This pin joins a fork to the eye of a load and passes 7,562 N at peak, reversing. Fitters pull it by hand, together with a spring clip that stays attached to it.

The fork is 32 mm across, with a 16.2 mm slot in the middle and 16 mm holes in both cheeks. The eye is 16 mm thick and bored 16 mm. Take the fork's outer face on the clip's side as datum: the clip, 0.8 mm thick with a 6.2 mm hole, lies flat on it. On the opposite side nothing may stand out. The clip must be fixed to the pin for good. Daily wash water; 400 a year.

Turned from 304 stainless bar, the pin is 15.95 mm across, so it slides into 16 mm holes by hand.

It is 31 mm long and ends 1 mm inside the far face. Behind its 0.7 mm chamfer, 6.2 mm of full diameter still bears in that cheek: 3,781 / (15.95 x 6.2) = 38 MPa. Shear over two sections is 7,562 / (2 x 200) = 19 MPa. Bending between cheeks and eye, with a lever of about 8 mm, gives 76 MPa, well under the yield of 304.

On the clip's side a 6 mm tail passes through the clip and is riveted over to an 8 mm head, 1 mm high. The shoulder round the tail backs the clip while the rivet is set. No loose screw or ring can fall into the product.

The model, in FreeCAD:

```python
"""Clevis pin."""

import FreeCAD as App
import Part
from FreeCAD import Vector

SMALL_EDGE = 0.3
PIN_D = 16
PIN_L = 31
PIN_PLAY, PIN_EDGE = 0.05, 0.7
RIVET_D, RIVET_HEAD_D, RIVET_HEAD_T = 6, 8, 1
CLIP_T = 0.8

pin_r = (PIN_D - PIN_PLAY) / 2
head_top = CLIP_T + RIVET_HEAD_T

# Half section between the outline and the Z axis, as (radius, z)
half = [
    (0, -PIN_L),
    (pin_r - PIN_EDGE, -PIN_L),
    (pin_r, -PIN_L + PIN_EDGE),
    (pin_r, -SMALL_EDGE),
    (pin_r - SMALL_EDGE, 0),
    (RIVET_D / 2, 0),
    (RIVET_D / 2, CLIP_T),
    (RIVET_HEAD_D / 2, CLIP_T),
    (RIVET_HEAD_D / 2, head_top),
    (0, head_top),
]
outline = Part.makePolygon([Vector(r, 0, z) for r, z in half + half[:1]])
pin = Part.Face(outline).revolve(Vector(0, 0, 0), Vector(0, 0, 1), 360)

result = pin
Part.show(result)
```
